- Visible strip beside a vacuum oven's mouth. It keeps the rubber gasket's foot from coming forward and hides the gap round it. One left, one right: 600 a year.
- Datum, mm: x out from the chamber's axis, z up from it, y back from the front frame's face.
- Gasket: thick body out to x 257; beyond it a foot to x 265, its front face at y 0. At 200 °C the body's edge moves out by 229 x 0.000017 x 180 + 28 x 0.0003 x 180 = 2.2 mm.
- Frame: begins at x 269.5; 4.2 mm tapping screws at x 277, z 0 and ±178.
- Strips above and below the mouth begin at z ±188.4.
- The closed door leaves 5 mm in front of the frame, screw heads included.
- Wiped with 70% ethanol.

The strip has to reach over the gasket's foot without touching its body. Its inner edge is at x 260.5, which covers 4.5 mm of the foot and leaves 3.5 mm to the body. The body grows 2.2 mm when hot, so it stays free.

On the other side the strip lies on the frame, from x 269.5 out to 286, with the screws 9 mm from its outer edge. It is 376 mm long and ends 0.4 mm short of the strips above and below.

It carries almost nothing, so 1 mm sheet is enough, and thin sheet saves room: with screw heads about 3.4 mm high it stands 4.4 mm proud, within the 5 mm allowed.

Stainless 304 stands the heat and the ethanol with no coating to discolour or wear. The piece is a plain laser-cut rectangle with three 4.8 mm holes. It is symmetrical, so the same strip fits left and right.

The model, in OpenSCAD:

```openscad
// Side trim. x and z are the brief's; y is 85 more, so the front frame's face is at y 85.

$fn = 96;

CLEAR = 4.8;
FRAME_Y = 85;
BORE = 450;
CORNER = 32;
WALL = 4;
SKIN = BORE / 2 + WALL;
GASKET_W = 28;
GROWTH = 3.5;
TRIM = 286;
TRIM_T = 1;
TRIM_SEAM = 188;
TRIM_SCREW = 277;
eps = 0.01;

// The chamber's outside outline, grown by `beyond`.
module mouth(beyond) {
    r = CORNER + WALL + beyond;
    offset(r = r)
        square(2 * (SKIN + beyond - r), center = true);
}

// Holes under the tapping screws.
module holes(d) {
    for (z = [-TRIM_SEAM + 10, 0, TRIM_SEAM - 10])
        translate([TRIM_SCREW, FRAME_Y + eps, z])
            rotate([90, 0, 0])
                cylinder(d = d, h = TRIM_T + 2 * eps);
}

difference() {
    translate([SKIN, FRAME_Y - TRIM_T, -TRIM_SEAM])
        cube([TRIM - SKIN, TRIM_T, 2 * TRIM_SEAM]);
    translate([0, FRAME_Y + eps, 0])
        rotate([90, 0, 0])
            linear_extrude(TRIM_T + 2 * eps)
                mouth(GASKET_W + GROWTH);
    holes(CLEAR);
}
```
